A drone's front speed controllers ride on top of their arm tubes, exposed to rain, dust and knocks. Each gets a guard in two halves that meet on the upright plane through the tube. Design the half into which the screws cut their threads.

- Datum: the tube's axis at the controller's middle; first figure along the arm, outward positive, second upward.
- Tube: 50 mm round, drooping outward by about 8°. The guard holds itself by clamping it.
- Controller: 136 mm long, 33 mm wide, top 45 mm above the axis, with cooling fins across it.
- Four 3.5 × 9.5 mm thread-forming screws at (±78, 32.5) and (±72, −31.5) mm; their heads seat 2.4 mm beyond the seam.
- Outward, the motor pod's neck starts at 92 mm.
- Air must reach the fins from the side; water must not collect below.
- Yearly need: 40,000.

The guard follows what it covers. An upper bulge, 49 mm high and 20 mm deep from the seam, leaves about 1 mm beside the controller and 1 to 1.6 mm over it. A shallower bulge closes the underside, 14 mm deep. Edges are rounded to 8 mm.

I mould it in PA6-GF30 with a 2.4 mm wall, drafted from the seam, at a volume that carries the tool.

Nine louvres of 10 × 20 mm open the flank at the height of the fins, about 1,800 mm² on this half. Eight drain slots sit low in the lower bulge, just above its floor. All of them lie in the flank, so they can be formed along the mould's pull.

The slots alone don't empty the bulge. The arm droops outward, and past the last slot water would stand about 3 mm deep; the 0.4 mm slit between the halves is too fine to drain it reliably. So the floor has a notch right through it at the seam, 8 mm along the arm and 5 mm deep from the seam, with its middle at 70 mm. It takes in the floor's low point, near 73 mm.

The upper bulge needs a drain of its own. The shell's grip on the tube keeps its water from the slots below, so what comes in through the louvres would stand about 11 mm deep beside the tube at the outer end. There a slot goes through the flank to the tube, from 76 to 84 mm along the arm and from 17 to 23 mm above the axis. It too can be formed along the mould's pull. The tube parts the water of the two halves, so I ask the other half's designer for the same slot.

Between the bulges the shell lies on the tube's flank over its whole length. The halves are made to stop 0.4 mm apart, so the screws pull them tight on the tube.

Outside wells bring the screw bosses down to 8 mm long. That gives the threads their grip without thick columns of plastic that would mark the skin.

The part in build123d (millimetres):

```python
"""Guard boss half. x runs outward along the arm and y upward; this half's seam is z = 0, and the tube's axis lies at z = 0.2."""

import math
from build123d import *

X = Vector(1, 0, 0)
Z = Vector(0, 0, 1)
CUT = Mode.SUBTRACT
TAPPING_PILOT, TAPPING_CLEAR = 2.8, 3.8  # for 3.5 mm thread-forming screws
DRAFT = 2
SLOPE = math.tan(math.radians(DRAFT))
MOULD_DRAFT = 0.6
FORGE_DRAFT = 3
STEEL_DRAFT = 5
LEAN, FORGE_LEAN, STEEL_LEAN = (math.tan(math.radians(angle)) for angle in (MOULD_DRAFT, FORGE_DRAFT, STEEL_DRAFT))
TUBE_D = 50
SHELL_WALL = 2.4
GUARD_SLIT = 0.4  # between the halves, so that they grip the tube
GUARD = ((-98, 90), [(-78, 32.5), (78, 32.5), (-72, -31.5), (72, -31.5)],
         [([(-88, -6, 9), (88, -6, 9), (88, 38, 12), (78, 49, 12), (-74, 49, 14), (-88, 36, 12)], 20, 8), ([(-87, 6, 9), (-82, -39, 12), (82, -39, 12), (87, 6, 9)], 14, 8)])
GUARD_SEAM, GUARD_BOSS = -14, 8
LOUVRES, LOUVRE_PITCH, LOUVRE_W, LOUVRE_Z, LOUVRE_LEAN, DRAIN_Z = 9, 15.5, 10, (26, 46), 8, (-36, -30)
FLOOR_NOTCH, NOTCH_DEEP, FLANK_SLOT = ((66, 74), (-41, -35.4)), 5, ((76, 84), (17, 23))  # empty the lower and the upper bulge at the arm's low end
WELL_D = 8
WELL_FLOOR = 2.4
PILOT_BOSS = 11


def outline(corners):
    """A face through corners (x, y) or (x, y, radius)."""
    points, ends = [Vector(c[0], c[1]) for c in corners], []
    for k, corner in enumerate(corners):
        here, radius = points[k], corner[2] if len(corner) > 2 else 0
        back, on = (points[k - 1] - here).normalized(), (points[(k + 1) % len(points)] - here).normalized()
        half = math.acos(max(-1, back.dot(on))) / 2
        run = radius / math.tan(half)
        ends.append((here + back * run, here + (back + on).normalized() * (radius / math.sin(half) - radius), here + on * run) if radius else (here,))
    edges = []
    for this, following in zip(ends, ends[1:] + ends[:1]):
        edges += [Edge.make_three_point_arc(*this)] if len(this) > 1 else []
        edges += [Edge.make_line(this[-1], following[0])] if (this[-1] - following[0]).length > 1e-6 else []
    face = Face(Wire(edges))
    return face if face.normal_at().Z > 0 else -face


def oblong(x, y, radius=0):
    return [(x[0], y[0], radius), (x[1], y[0], radius), (x[1], y[1], radius), (x[0], y[1], radius)]


def both(half):
    return -half, half


def shrunk(corners, by):
    """An outline with every side moved inward."""
    points, out = [Vector(c[0], c[1]) for c in corners], []
    sense = sum(points[k - 1].cross(here).Z for k, here in enumerate(points))
    for k, here in enumerate(points):
        back, on = (points[k - 1] - here).normalized(), (points[(k + 1) % len(points)] - here).normalized()
        inward, radius = by * math.copysign(1, on.cross(back).Z * sense), sum(corners[k][2:])
        moved = here + (back + on) * (inward / back.cross(on).length)
        out.append((moved.X, moved.Y, radius and max(radius - inward, 0.5)))
    return out


def slab(corners, span, plane=Plane.XY, mode=Mode.ADD):
    """Extrudes an outline between two heights over its plane."""
    extrude(plane.offset(min(span)) * outline(corners), abs(span[1] - span[0]), dir=plane.z_dir, mode=mode)


def tapered(corners, span, plane=Plane.XY, mode=Mode.ADD, lean=LEAN):
    """Extrudes an outline with draft: it has its size at the first height, and shrinks toward the second."""
    loft([plane.offset(z) * outline(shrunk(corners, abs(z - span[0]) * lean)) for z in span], ruled=True, mode=mode)


def rod(start, way, d, length, mode=Mode.ADD, taper=0):
    """A round boss or hole; its radius grows by taper for each millimetre."""
    plane = Plane(Vector(start), z_dir=way)
    add(Solid.make_cone(d / 2, d / 2 + taper * length, length, plane) if taper else Solid.make_cylinder(d / 2, length, plane), mode=mode)


def screw_wells(places, floor, inset):
    """Sinks wells for screws into a half shell, down to that height over the seam."""
    for x, y in places:
        rod((x, y, floor - inset), Z, WELL_D + 1.4 * inset, 80, CUT, taper=SLOPE / 2)


def seam_screws(places, threaded, boss=PILOT_BOSS):
    """One half takes the screws' heads, the other their threads."""
    for x, y in places:
        if threaded:
            rod((x, y, 0), Z, 7, boss - 1, taper=SLOPE)
        rod((x, y, 0), Z, TAPPING_PILOT if threaded else TAPPING_CLEAR, boss + 1, CUT)


def cover_body(cover, inset, threaded):
    """Half the guard as a solid, seam on z = 0."""
    (inboard, outboard), screws, bulges = cover
    with BuildPart() as body:
        rod((inboard, 0, -GUARD_SLIT / 2), X, TUBE_D + 2 * (SHELL_WALL - inset), outboard - inboard)
        slab([(outboard, 0), (outboard - TUBE_D * SLOPE, TUBE_D), (inboard + TUBE_D * SLOPE, TUBE_D), (inboard, 0)], both(TUBE_D), Plane.XZ, Mode.INTERSECT)
        for corners, half, radius in bulges:
            with BuildPart() as bulge:
                tapered(shrunk(corners, inset), (0, half - inset), lean=SLOPE)
                fillet(bulge.edges().group_by(Axis.Z)[-1], radius - inset)
        screw_wells(screws, GUARD_BOSS if threaded else WELL_FLOOR, inset)
    return body.part


def cover_half(cover, threaded):
    with BuildPart() as shell:
        add(cover_body(cover, 0, threaded))
        add(cover_body(cover, SHELL_WALL, threaded), mode=CUT)
        seam_screws(cover[1], threaded, GUARD_BOSS)
    return shell.part


def guard_half(threaded):
    with BuildPart() as guard:
        add(cover_half(GUARD, threaded))
        skin, tube = TUBE_D / 2 + SHELL_WALL, Axis((0, 0, -GUARD_SLIT / 2), X)
        notch = Pos(GUARD_SEAM, 0, skin - GUARD_SLIT / 2) * (Plane.XZ * outline([(0, -0.8), (1.2, 0.4), (-1.2, 0.4)]))
        revolve(notch.rotate(tube, -36), tube, 88, mode=CUT)
        for k in range(LOUVRES):
            x = (k - (LOUVRES - 1) / 2) * LOUVRE_PITCH
            low, high = x - LOUVRE_LEAN / 2, x + LOUVRE_LEAN / 2
            louvre = [(low - LOUVRE_W / 2, LOUVRE_Z[0]), (low + LOUVRE_W / 2, LOUVRE_Z[0]), (high + LOUVRE_W / 2, LOUVRE_Z[1]), (high - LOUVRE_W / 2, LOUVRE_Z[1])]
            drain = oblong([x - LOUVRE_PITCH / 2 + edge for edge in both(LOUVRE_W / 2)], DRAIN_Z)
            for slot in (louvre, drain)[:1 + bool(k)]:
                tapered(slot, (21, 4), mode=CUT, lean=SLOPE)
        tapered(oblong(*FLOOR_NOTCH), (0, NOTCH_DEEP), mode=CUT, lean=SLOPE)  # passes under the screw's boss
        tapered(oblong(*FLANK_SLOT), (22, 4), mode=CUT, lean=SLOPE)
    return guard.part


piece = guard_half(True)
plane = Plane.XY

with BuildPart() as twin:
    add(piece.mirror(plane))

result = twin.part
```
